A sliding frame in a robot's lift is pushed by a screw actuator. This cross bar takes the push. 200 a year.

Datum: centre of the bar's two rail carriages, X forward, Y left. The carriages are at Y ±125, each with two M4 threads 26 apart along Y. Steel side plates, 12 thick, lie against the bar's ends at Y ±146; each needs an M6 thread at X 11 and a 6 mm dowel, 24 long, at X -11.

The actuator's pin, 12 in diameter, stands upright. It pushes the bar forward from X 43 with up to 3,500 N. It must also be able to move back 25 before it pulls the bar. The rails alone are to guide the bar, not the pin. The pin sits in a fork 28 wide, whose jaws are 42 deep behind the pin and pass 14 of height, from 1 below the carriages' tops.

A gas spring pushes forward at an M6 thread at (0,-55) with up to 830 N.

The 25 mm of free travel becomes a slot, 37 long for the 12 mm pin. It is 12.5 wide, so the pin never steers the bar.

The pin pushes well ahead of the carriages, so the bar grows a tongue to X 61, with 12 mm of steel in front of the slot. At the back a notch 32 wide lets the fork in, with 2 free on each side and 10 mm of steel left behind the slot.

Because of that outline I laser-cut it from 12 mm S235 plate instead of sawing flat bar. Twelve fits the fork's jaws and leaves room for an M6 thread and a dowel seat in the end faces.

The plain part is 40 deep. With the gas spring pushing too, the left end bears 1,750 + 830 x 91 / 292 = 2,009 N. Bending is greatest at the slot: 2,009 x 146 / 48 = 6.1 kN in the 10 mm strip behind it, or 51 MPa. A 30 mm radius eases the tongue's root.

The dowel seats are reamed to 5.98 for a tight fit. Zinc keeps off rust.

The part in build123d (millimetres):

```python
"""Slotted bar."""

import math
from functools import cache
from build123d import *

SIDES = (-1, 1)  # right, left
PITCH = {3: 0.5, 4: 0.7, 5: 0.8, 6: 1.0, 8: 1.25, 10: 1.5, 12: 1.75}
CLEAR = {3: 3.4, 4: 4.5, 5: 5.5, 6: 6.6, 8: 9.0, 10: 11.0, 12: 13.0}
FLOAT = 25
PIN_D = 12
CAM_Y = 146
CAM_T = 12
RAIL_Y = 125
CARRIAGE_SCREW_Y = 13
BAR_W, BAR_T, BAR_X, BAR_SCREW_X = 40, 12, (-30, 145), 11
CLEVIS_X, CLEVIS_SLOT, CLEVIS_W, CLEVIS_THROAT = 13, PIN_D + 0.5, 28, 42  # the slot is wide, so that the rails alone guide the bar
TONGUE, TONGUE_ROOT = 18, 75
DOWEL_L = 24
DOWEL_TIGHT = 5.98
GAS_Y = -55
UP = (Align.CENTER, Align.CENTER, Align.MIN)
CUT = Mode.SUBTRACT


def tan(degrees):
    return math.tan(math.radians(degrees))


def level(z):
    return Plane.XY.offset(z)


def outline(points, radius=0):
    """A polygon with rounded corners; a point's third number is its own radius."""
    turn = sum(a[0] * b[1] - a[1] * b[0] for a, b in zip(points, [*points[1:], points[0]]))
    with BuildSketch(mode=Mode.PRIVATE) as sketch:
        Polygon(*[p[:2] for p in (points if turn > 0 else points[::-1])], align=None)
        for x, y, *own in points:
            if r := (own or [radius])[0]:
                fillet(sketch.vertices().sort_by_distance((x, y, 0))[0], r)
    return sketch.sketch


def slot(length, width, at=(0, 0), angle=0):
    with BuildSketch(mode=Mode.PRIVATE) as sketch:
        with Locations(at):
            SlotOverall(length, width, rotation=angle)
    return sketch.sketch


def pegs(plane, points, d, length, mode=Mode.ADD):
    """Cylinders that rise from a plane, or sink into it if the length is negative."""
    with Locations(plane.offset(min(length, 0))), Locations(*points):
        Cylinder(d / 2, abs(length), align=UP, mode=mode)


def holes(plane, points, d, depth):
    pegs(plane, points, d, -depth, CUT)


def blind(plane, points, d, depth):
    """Holes that end in the drill's point."""
    holes(plane, points, d, depth)
    with Locations(plane.offset(-depth)), Locations(*points):
        Cone(d / 2, 0, d / 2 / tan(59), rotation=(180, 0, 0), align=UP, mode=CUT)


def tapped(plane, points, d, depth):
    """Blind threads, with the tap drill three pitches deeper."""
    holes(plane, points, d, depth)
    blind(plane, points, d - PITCH[d], depth + 3 * PITCH[d])


def bar_holes():
    """Holes for the carriages' screws, and a thread and a dowel's seat in each end."""
    holes(level(BAR_T), [(0, s * RAIL_Y + e * CARRIAGE_SCREW_Y) for s in SIDES for e in SIDES], CLEAR[4], BAR_T)
    for end in (Plane.XZ, Plane.XZ.reverse()):
        tapped(end.offset(CAM_Y), [(BAR_SCREW_X, end.y_dir.Z * BAR_T / 2)], 6, 15)
        blind(end.offset(CAM_Y), [(-BAR_SCREW_X, end.y_dir.Z * BAR_T / 2)], DOWEL_TIGHT, DOWEL_L - CAM_T + 2)


@cache
def make_slotted_bar():
    """The cross bar of the sliding frame, with its underside on the carriages at Z 0. The pin pushes it forward at the front end of the slot, and pulls it back at the rear end; between them the pin moves free."""
    pin, x, y = CLEVIS_X - BAR_X[0], BAR_W / 2, CLEVIS_W / 2 + 2
    throat = pin - CLEVIS_THROAT + 1
    half = [(throat, y, 1.5), (-x, y), (-x, CAM_Y), (x, CAM_Y), (x, TONGUE_ROOT, 30), (pin + TONGUE, y, 15)]
    with BuildPart() as bar:
        with BuildSketch():
            add(outline([*half, *((a, -b, *r) for a, b, *r in reversed(half))]))
            add(slot(FLOAT + PIN_D, CLEVIS_SLOT, (pin - FLOAT / 2, 0)), mode=CUT)
        extrude(amount=BAR_T)
        bar_holes()
        holes(level(BAR_T), [(0, GAS_Y)], 6, BAR_T)
    return bar.part


result = make_slotted_bar()
```
